- Carries the driver's control handle on a reach truck, because the thin formed cover around it can't take load.
- Stands upright on a steel shelf, the datum.
- On top sits a plate 96 mm square for the handle, leaning 10.2 degrees and rising to the rear. Its underside is 151 mm above the shelf on the post's axis.
- The handle's cable comes down through a 22.5 mm bore in that plate and must leave forward, low over the shelf, through a grommet for a 28 mm hole.
- A driver who steadies himself pulls with 500 N, 235 mm above the shelf.
- Indoors, dry; 300 a year.

A hollow section does both jobs: it bears the handle and hides the cable. I take S355 box section, 60 x 60 x 6 mm, sawn square at the foot and mitred at 10.2 degrees on top, so the handle's plate lies flat on it for welding. The 48 mm inside passes the cable with ease.

The cable leaves by a 28 mm hole in the front wall, centred 28 mm above the shelf. That keeps 14 mm of wall under the hole for the foot's weld. It is also the weakest section: 500 N x 207 mm bends it to about 8 MPa. Stiffness under the hand and room for the cable set the size, not strength. One saw cut at an angle and one drilled hole complete it.

The model, in CadQuery:

```python
"""Handle post."""

import cadquery as cq

SHELF_Z = 965
SHELF_T = 10
SHELF_TOP = SHELF_Z + SHELF_T
POST_T = 6
DECK = ((865, 0, SHELF_TOP), (382, 1040), 158, (0.18, 0))
HANDLE_ON_DECK = (50, -40)
CONTROL_POST = 60
CONTROL_PLATE_T = 10
CONTROL_SINK = 6
POST_WAY_Z = 28
ROOF_WAY_D = 28


def box_section(width, height, wall, length):
    bore = (
        cq.Workplane("XY")
        .rect(width - 2 * wall, height - 2 * wall)
        .extrude(length)
        .edges("|Z")
        .fillet(wall)
    )
    return (
        cq.Workplane("XY")
        .rect(width, height)
        .extrude(length)
        .edges("|Z")
        .fillet(2 * wall)
        .cut(bore)
    )


X = cq.Vector(1, 0, 0)


def pod_top(pod):
    """The sloping top of a formed pod, in the pod's own coordinates."""
    normal = cq.Vector(-pod[3][0], -pod[3][1], 1).normalized()
    return cq.Plane(origin=(0, 0, pod[2]), xDir=X - normal * normal.x, normal=normal)


def post_top(pod, place):
    """The mitred top of the post under a control, in the pod's own coordinates."""
    return pod_top(pod).toWorldCoords((*place, -CONTROL_SINK - CONTROL_PLATE_T))


pod = DECK
place = HANDLE_ON_DECK

top = pod_top(pod)
above = (
    cq.Workplane(cq.Plane(origin=(0, 0, post_top(pod, place).z), xDir=top.xDir, normal=top.zDir))
    .rect(4 * CONTROL_POST, 4 * CONTROL_POST)
    .extrude(2 * pod[2])
)
way = (
    cq.Workplane("YZ", origin=(-CONTROL_POST / 2, 0, POST_WAY_Z))
    .circle(ROOF_WAY_D / 2)
    .extrude(CONTROL_POST / 2)
)

result = box_section(CONTROL_POST, CONTROL_POST, POST_T, 2 * pod[2]).cut(above).cut(way)
```
